The springs and magnet of a vibrating feeder work at 50 Hz on a deck 240 mm wide, under a food tray, and this is the front side wall of the cover that keeps hands off them. Measured back from the deck's free end and up from its top, the cover's bent sheet, which this wall closes at the side, has its outer corners at (0, 0), (0, 138), (27, 196), (131, 232) and (168, 232) mm; the machine's end plate is at 449 mm, the tray's underside is 241 mm up and moves 0.3 mm each way, and moving parts come within 18 mm of the deck's edge. M5 screws come up through the deck at 43 and 328 mm, 16 mm in from its edge; the plant is dry, the wall bears no load but handling, and 200 a year are wanted.

This wall closes one side of a guard, and gives it a foot to be screwed down by. It is laser-cut from 1.2 mm stainless 304 with one bend, and welded to the edge of the cover's sheet.

Its outline at the deck's free end follows that sheet's corners. From there the top runs level at 232 mm, which is 9 mm under the tray; the tray moves only 0.3 mm, so the two never touch. The wall is 438 mm long and stops 11 mm short of the end plate.

The foot is turned inward, so the outside stays flush with the deck's edge. It is 26 mm wide, which leaves 10 mm from the screws' centres to its free edge. Two 6.4 mm holes take pressed-in M5 nuts: the screws come from below, and nobody could hold a loose nut inside the closed cover. Above the foot, the wall's inner face clears the moving parts by about 17 mm.

The model, in OpenSCAD:

```openscad
// Feeder cheek front.

$fn = 96;

CLINCH_SHANK = 6.4;  // M5
SHEET_T = 1.2;
DECK_Z = 240;
DECK_HALF = 120;
DECK_END = 1403;
CHEEK_FLANGE = 26;
FEEDER_COVER = [[1272, 472], [1376, 436], [DECK_END, 378], [DECK_END, DECK_Z]];
FEEDER_COVER_TOP = 472;
FEEDER_COVER_X = 965;
FEEDER_SCREWS = [for (x = [1075, 1360]) [x, -104]];

bend = 2 * SHEET_T;  // outer radius of the fold
gap = bend + SHEET_T / 2;  // flange stops short of the plate's ends
eps = 0.01;

outline = concat(
    [[FEEDER_COVER_X, DECK_Z], [FEEDER_COVER_X, FEEDER_COVER_TOP]],
    FEEDER_COVER
);

function arc(r, from, to, steps = 24) =
    [for (i = [0 : steps])
        let (a = from + (to - from) * i / steps)
        [bend + r * cos(a), bend + r * sin(a)]];

// Side-view plate with its outer face on y = 0, cut back to the start of the bend.
module plate(t) {
    translate([0, t, 0])
        rotate([90, 0, 0])
            linear_extrude(t)
                difference() {
                    polygon(outline);
                    translate([FEEDER_COVER_X - 1, DECK_Z - 1])
                        square([DECK_END - FEEDER_COVER_X + 2, bend + 1]);
                }
}

// Bend and flange along the bottom edge, turned inward.
module flange(t, depth) {
    translate([FEEDER_COVER_X + gap, 0, DECK_Z])
        rotate([90, 0, 90])
            linear_extrude(DECK_END - FEEDER_COVER_X - 2 * gap)
                polygon(concat(
                    [[0, bend + eps]],
                    arc(bend, 180, 270),
                    [[depth, 0], [depth, t]],
                    arc(bend - t, 270, 180),
                    [[t, bend + eps]]
                ));
}

difference() {
    translate([-DECK_END, 0, -DECK_Z]) {
        plate(SHEET_T);
        flange(SHEET_T, CHEEK_FLANGE);
    }
    translate([-DECK_END, DECK_HALF, -eps])
        for (p = FEEDER_SCREWS)
            translate(p)
                cylinder(d = CLINCH_SHANK, h = SHEET_T + 2 * eps);
}
```
